Near its foot, the moving stage of a stacker's mast needs its two uprights joined from behind. Their rear faces are the datum; their flanges lie between 222 and 272 mm each side of the middle. A roller outside each upright pushes fore and aft with up to 26 kN, 28 mm outside the middle of its web, and so tries to twist it. Lugs on the carriage pass up to 12 mm behind the datum, between 159 and 219 mm from the middle. The fixed stage has a cross member 50 mm behind the datum, and its uprights begin 277 mm from the middle. Roller pads leave a free height of 143 mm. There is one in each of 150 trucks a year.

Each roller twists its upright about a vertical axis with 26 × 0.028 = 0.73 kN m, and the tie has to hold that in bending. The room behind the uprights is shallow, so I use height instead: a piece cut from 40 mm S355 plate, welded to both rear flanges.

Its rear edge is 44 mm behind the datum, 6 mm short of the fixed cross member. Between the uprights the front edge steps back to 17 mm, which lets the carriage's lugs pass with 5 mm to spare. That leaves 27 mm of depth, and 728,000 / (40 × 27² / 6) = 150 MPa if the tie takes the whole twist.

It ends 266 mm from the middle. That is 6 mm inside the uprights' backs, which gives the end weld a ledge, and 11 mm clear of the fixed uprights. The rear corners are rounded by 15 mm.

CAD program (OpenSCAD, mm):

```openscad
/* Inner tie. The uprights' rear faces, the datum, lie at x = 128, and +x points to the rear; y = 0 is the middle, and z the height over the floor with the mast down. */

$fn = 96;
eps = 0.01;

INNER_X = [18, 128];
INNER_Y = [222, 272];

INNER_TIE_Z = [148, 188];


// A rectangle about y = 0, with its two corners at the high x rounded.
module round_ended(low, high, half_width, radius) {
    hull() {
        translate([low, -half_width])
            square([high - radius - low, 2 * half_width]);
        for (side = [-1, 1])
            translate([high - radius, side * (half_width - radius)])
                circle(r = radius);
    }
}


module inner_tie() {
    translate([0, 0, INNER_TIE_Z[0]])
        linear_extrude(height = INNER_TIE_Z[1] - INNER_TIE_Z[0])
            difference() {
                round_ended(INNER_X[1], 172, INNER_Y[1] - 6, 15);
                round_ended(INNER_X[1] - eps, 145, INNER_Y[0], 8);
            }
}


inner_tie();
```
